The spindle joins the table of a rotary stage to its worm wheel and turns in two ball bearings. Heights are from the mounting face.
- Bearings: 30 mm bore, 7 wide, undersides at 10.5 and 36. Preload pushes the lower inner ring up and the upper one down.
- A 0.3 mm shim, 35 mm outside, lies under the upper bearing.
- Worm wheel: 32 mm bore, 8 wide, centred at 22, with four M3 threads on a 38 mm circle. It is put on from below.
- Table: underside at 45.5, spigot 18 × 2 mm, four M3 screws on a 25 mm circle that reach 6.5 mm down.
- Surroundings: 48 mm chamber from 17.5 to 36; a worm 13.8 mm in diameter, its axis at 22 and 29 mm from the spindle's; a nut from 1 to 10.5, whose 28 mm bore opens to 38.5 mm above 9.5.
- A hole of at least 10 mm must pass right through.
- 100 N down, 3 N m peak; the table's face must run true within 0.05 mm.
- 300 a year.

Runout settles the process: the spindle is turned in C45, then its journals, wheel seat and top face are ground in one holding. Undercuts 1.1 mm wide at three shoulders give the wheel room to run out.

Between the 30 mm journals the body is 32.02 mm. That makes the shoulders for both bearings, and a 0.02 mm shrink fit for the worm wheel. A flange 44 × 3 mm stops the wheel at its upper face and takes its four screws; it clears the chamber by 2 mm and the worm by 1.16 mm.

The hole is 24 mm wide from below and 13 mm at the top. The smaller bore leaves metal for the M3 threads, tapped 7.5 mm deep, and for the table's 18 mm seat. That seat is 2.3 mm deep, so the table rests on the flat top and not on its spigot.

The neck below the lower bearing is 27 mm and runs in the nut's bore with 0.5 mm to spare. Its wall is 1.5 mm.

CAD program (FreeCAD, mm):

```python
"""Spindle. Its lower end is on z = 0, 3 mm above the mounting face."""

import FreeCAD as App
import Part
from FreeCAD import Vector
import math

PITCH = {3: 0.5, 4: 0.7, 17: 1, 44: 1}
CLEAR = {3: 3.4, 4: 4.5}  # clearance holes
BREAK = 0.3  # broken edges
LEAD_IN = 0.5  # chamfers at seats and spigots
POINT = 118  # drill point
UNDERCUT_W, UNDERCUT = 1.1, 0.2  # relief for the grinding wheel at a shoulder
AXIS_Z = 22
MAIN_D = 30
MAIN_B = 7
SHIM_T = 0.3
UPPER_Z, LOWER_Z = 36, 10.5  # undersides of the main bearings
BASE_H = 45
TABLE_GAP = 0.5
BORE_D = 13
TABLE_SCREW_CIRCLE = 25
TABLE_SPIGOT_D, TABLE_SPIGOT_H = 18, 2
TABLE_Z = BASE_H + TABLE_GAP
WHEEL_W, WHEEL_BORE, WHEEL_SCREW_CIRCLE = 8, 32, 38
WHEEL_SEAT = WHEEL_BORE + 0.02  # the wheel is warmed and shrunk on, so that it runs true
SPINDLE_Z, NECK_D = 3, 27
SPINDLE_FLANGE_D, SPINDLE_FLANGE_T = 44, 3
HOLLOW_D, HOLLOW_DEPTH, SPIGOT_SEAT = 24, 27, TABLE_SPIGOT_H + 0.3
SPINDLE_TAPPED, SPINDLE_DRILLED = 7.5, 9.5
SPINDLE_L = TABLE_Z - SPINDLE_Z
LOWER_JOURNAL = LOWER_Z - SPINDLE_Z
LOWER_SHOULDER = LOWER_JOURNAL + MAIN_B
WHEEL_FACE = AXIS_Z + WHEEL_W / 2 - SPINDLE_Z
UPPER_SHOULDER = UPPER_Z - SHIM_T - SPINDLE_Z


def section(*corners):
    """Half section of a round piece, from (diameter, height) corners."""
    points = [Vector(d / 2, 0, z) for d, z in corners]
    return Part.Face(Part.makePolygon(points + points[:1]))


def turned(outline):
    return outline.revolve(Vector(0, 0, 0), Vector(0, 0, 1), 360)


def point_length(d):
    return d / 2 / math.tan(math.radians(POINT / 2))


def tapped_hole(d, tapped, drilled):
    """Blind thread, with the tap drill's hole under it."""
    core = d - PITCH[d]
    return turned(section((0, 0), (d, 0), (d, -tapped), (core, -tapped), (core, -drilled), (0, -drilled - point_length(core))))


def undercut(d, z):
    """Relief in a ground diameter, upward from height z."""
    root = d - 2 * UNDERCUT
    return turned(section((root, z), (d, z), (d, z + UNDERCUT_W), (root, z + UNDERCUT_W)))


def circles(part, d, z):
    """The round edges of that diameter at that height."""
    return [e for e in part.Edges if isinstance(e.Curve, Part.Circle)
            and abs(2 * e.Curve.Radius - d) < 1e-3 and abs(e.Curve.Center.z - z) < 1e-3]


def polar(d, count, start=0):
    """Points evenly spaced on a circle of that diameter."""
    angles = [math.radians(start + i * 360 / count) for i in range(count)]
    return [Vector(d / 2 * math.cos(a), d / 2 * math.sin(a), 0) for a in angles]


body, flange_top = WHEEL_SEAT, WHEEL_FACE + SPINDLE_FLANGE_T
seat = SPINDLE_L - SPIGOT_SEAT
spindle = turned(section(
    (HOLLOW_D, 0), (NECK_D, 0), (NECK_D, LOWER_JOURNAL), (MAIN_D, LOWER_JOURNAL), (MAIN_D, LOWER_SHOULDER),
    (body, LOWER_SHOULDER), (body, WHEEL_FACE), (SPINDLE_FLANGE_D, WHEEL_FACE), (SPINDLE_FLANGE_D, flange_top),
    (body, flange_top), (body, UPPER_SHOULDER), (MAIN_D, UPPER_SHOULDER), (MAIN_D, SPINDLE_L),
    (TABLE_SPIGOT_D, SPINDLE_L), (TABLE_SPIGOT_D, seat), (BORE_D, seat),
    (BORE_D, HOLLOW_DEPTH + point_length(HOLLOW_D - BORE_D)), (HOLLOW_D, HOLLOW_DEPTH)))
spindle = spindle.makeChamfer(LEAD_IN, circles(spindle, MAIN_D, LOWER_JOURNAL))
spindle = spindle.makeChamfer(BREAK, circles(spindle, MAIN_D, SPINDLE_L) + circles(spindle, NECK_D, 0)
                              + circles(spindle, TABLE_SPIGOT_D, SPINDLE_L) + circles(spindle, BORE_D, seat))
spindle = spindle.cut(undercut(MAIN_D, LOWER_SHOULDER - UNDERCUT_W))
spindle = spindle.cut(undercut(body, WHEEL_FACE - UNDERCUT_W))
spindle = spindle.cut(undercut(MAIN_D, UPPER_SHOULDER))
table_screw = tapped_hole(3, SPINDLE_TAPPED, SPINDLE_DRILLED)
for p in polar(TABLE_SCREW_CIRCLE, 4):
    spindle = spindle.cut(table_screw.translated(p + Vector(0, 0, SPINDLE_L)))
for p in polar(WHEEL_SCREW_CIRCLE, 4, 45):
    spindle = spindle.cut(Part.makeCylinder(CLEAR[3] / 2, SPINDLE_L, p))

result = spindle.removeSplitter()
Part.show(result)
```
